Design the piece that joins a servo motor to a robot's cast foot and lets its toothed belt be fitted and tensioned. The motor stands on it, shaft down; the belt runs below the foot's top face.

Datum: motor axis with the belt taut; the driven pulley lies towards −x.

- Motor: 130 mm square flange, 110 mm pilot 3 mm long, four M8 screws on a 145 mm circle at 45°. Its pulley, 67.5 mm across, must pass with it.
- Foot: M8 threads at x = −51 and 39, y = ±80. Two 8 mm pins stand 12 mm high at x = −10, y = ±104, to push against.
- The motor must move at least 8 mm towards −x to fit the belt, and 2.5 mm towards +x to tighten it.
- In normal running the belt pulls with up to 700 N, 32 mm below the foot's top.
- Room, movement included: x from −90 to 76; y ±120, but ±105 beyond x = 40.
- 200 a year, indoors.

A flat plate does the whole job: 140 by 190 mm, laser-cut from 12 mm S235 and zinc-plated. Its 110.3 mm bore centres the motor and lets the pulley through. The motor's four M8 threads are tapped straight into the plate.

Four 9 mm slots let it slide 15 mm inward and 3 mm outward, so the belt goes on with room to spare.

Pulling a motor tight by hand while turning four screws is awkward. An ear on each short side therefore takes an M6 screw that pushes off the foot's pin and drives the plate outward. At 700 N each screw pushes 350 N. The ears start at x = 10, 16 mm from the pins' faces, so they still clear the pins by 1 mm with the plate fully in. Plate thickness leaves 3 mm of steel above and below each M6 thread.

The model, in build123d:

```python
"""Lift motor plate."""

import math
from collections import namedtuple
from functools import cache
from build123d import *

UP = (0, 0, 1)
FORE = (1, 0, 0)
PITCH = {3: 0.5, 4: 0.7, 5: 0.8, 6: 1, 8: 1.25, 10: 1.5, 12: 1.75}  # ISO 261, coarse
CLEARANCE = {3: 3.4, 4: 4.5, 5: 5.5, 6: 6.6, 8: 9, 12: 13.5}  # ISO 273, medium
COUNTERBORE = {4: 8, 5: 10, 6: 11, 8: 14}
Holes = namedtuple("Holes", "spots out d depth through screw pitch reamed sunk cone seat", defaults=(True, 0, 0, False, 0, 0, 0))
Key = namedtuple("Key", "width length")
Motor = namedtuple("Motor", "square flange length coder pilot circle screw shaft reach collar seat key")


def tapped(spots, out, m, depth, through=False, pitch=0):
    return Holes(spots, out, m, depth, through, m, pitch or PITCH[m])


def clear(spots, out, m, depth, sunk=0, countersunk=False):
    """Holes that screws of size m pass through."""
    return Holes(spots, out, CLEARANCE[m], depth, True, m, sunk=sunk, cone=round(2.24 * m, 2) * countersunk)


def point(place, spot):
    return tuple(round(v, 3) for v in (place * Pos(*spot)).position)


def heading(place, way):
    return tuple(round(v, 6) + 0.0 for v in (place * Pos(*way)).position - place.position)


def under(place, holes, depth, through=False):
    """The threads for the screws of a piece that lies at this place."""
    exits = [point(place, Vector(spot) - Vector(holes.out) * holes.depth) for spot in holes.spots]
    return tapped(exits, heading(place, holes.out), holes.screw, depth, through)


def circle(d, count, z, first=None):
    """A bolt circle; it straddles the x axis unless the first angle is given."""
    angles = [math.radians((180 / count if first is None else first) + 360 * k / count) for k in range(count)]
    return [(d / 2 * math.cos(a), d / 2 * math.sin(a), z) for a in angles]


def grid(xs, ys, zs):
    return [(x, y, z) for x in xs for y in ys for z in zs]


def both(*values):
    return sorted({side * v for v in values for side in (-1, 1)})


TAKE_UP = 3
LIFT_SLACK = 15
LONG_KEY = Key(6, 28)
LIFT_MOTOR = Motor(square=130, flange=12, length=140, coder=32, pilot=110, circle=145, screw=8, shaft=22, reach=58, collar=28, seat=40, key=LONG_KEY)


def motor_holes(motor):
    return clear(circle(motor.circle, 4, motor.flange), UP, motor.screw, motor.flange)


LIFT_PLATE = (140, 190, 12)
LIFT_PLATE_SLOTS = clear(grid([x - (LIFT_SLACK - TAKE_UP) / 2 for x in both(45)], both(80), [LIFT_PLATE[2]]), UP, 8, LIFT_PLATE[2])
JACK_Y = 104
JACK_EAR = 16
JACK_EAR_X = 18
LIFT_PLATE_HOLES = {
    "motor": under(Pos(0, 0, LIFT_PLATE[2]), motor_holes(LIFT_MOTOR), LIFT_PLATE[2], True),
    "jacks": tapped(grid([JACK_EAR_X + JACK_EAR / 2], both(JACK_Y), [LIFT_PLATE[2] / 2]), FORE, 6, JACK_EAR, True),
}


def outline(points, radius=0, plane=Plane.XY):
    """A polygon with rounded corners."""
    turn = sum(a[0] * b[1] - a[1] * b[0] for a, b in zip(points, [*points[1:], points[0]]))
    with BuildSketch(plane) as sketch:
        Polygon(*(points if turn > 0 else points[::-1]), align=None)
        if radius:
            fillet(sketch.vertices(), radius)
    return sketch.sketch


def drill_depth(holes):
    """How deep the drill's full diameter goes: past the thread, or past the reamer."""
    return holes.depth + (1 if holes.through else 3 * holes.pitch + 2 * holes.reamed)


def drill_size(holes):
    return round(round(holes.d, 1) - holes.pitch - (0.25 if holes.d > 13 else 0.2) * holes.reamed, 2)


def seat_size(holes):
    return holes.seat or COUNTERBORE[holes.screw]


def drill(*patterns):
    """Drills, counterbores, countersinks, reams or taps each pattern in the part that is being built."""
    tools = []
    for holes in patterns:
        r, core, end = holes.d / 2, drill_size(holes) / 2, drill_depth(holes)
        if holes.sunk:
            mouth = [(seat_size(holes) / 2, 1), (seat_size(holes) / 2, -holes.sunk), (r, -holes.sunk)]
        else:
            mouth = [(holes.cone / 2 + 1, 1), (r, r - holes.cone / 2)] if holes.cone else [(r, 1)]
        step = [(r, -holes.depth), (core, -holes.depth)] if core < r else []
        floor = [(r, -end), (0, -end)] if holes.through else [*step, (core, -end), (0, -end - 0.6 * core)]
        with BuildPart(mode=Mode.PRIVATE) as tool:
            revolve(outline([(0, 1), *mouth, *floor], plane=Plane.XZ), Axis.Z)
        tools += [Plane(spot, z_dir=holes.out) * tool.solid() for spot in holes.spots]
    add(tools, mode=Mode.SUBTRACT, clean=False)


def motor_plate_blank(size, motor, slots, back, ahead, shift=0):
    """A plate with the motor's pilot bore, and slots by which the belt is fitted and tensioned; they run so far back and ahead from their screws."""
    with BuildSketch() as blank:
        with Locations((shift, 0)):
            RectangleRounded(size[0], size[1], 6)
        Circle(motor.pilot / 2 + 0.15, mode=Mode.SUBTRACT)
        with Locations(*[(x + (ahead - back) / 2, y) for x, y, _ in slots.spots]):
            SlotCenterToCenter(back + ahead, slots.d, mode=Mode.SUBTRACT)
    return blank.sketch


def lift_plate_blank():
    with BuildSketch() as blank:
        add(motor_plate_blank(LIFT_PLATE, LIFT_MOTOR, LIFT_PLATE_SLOTS, TAKE_UP, LIFT_SLACK))
        with Locations(*[(JACK_EAR_X, y) for y in both(JACK_Y - JACK_EAR / 2)]):
            RectangleRounded(JACK_EAR, 2 * JACK_EAR, 3)
    return blank.sketch


@cache
def make_lift_motor_plate():
    with BuildPart() as plate:
        extrude(lift_plate_blank(), LIFT_PLATE[2])
        drill(*LIFT_PLATE_HOLES.values())
    return plate.part


result = make_lift_motor_plate()
```
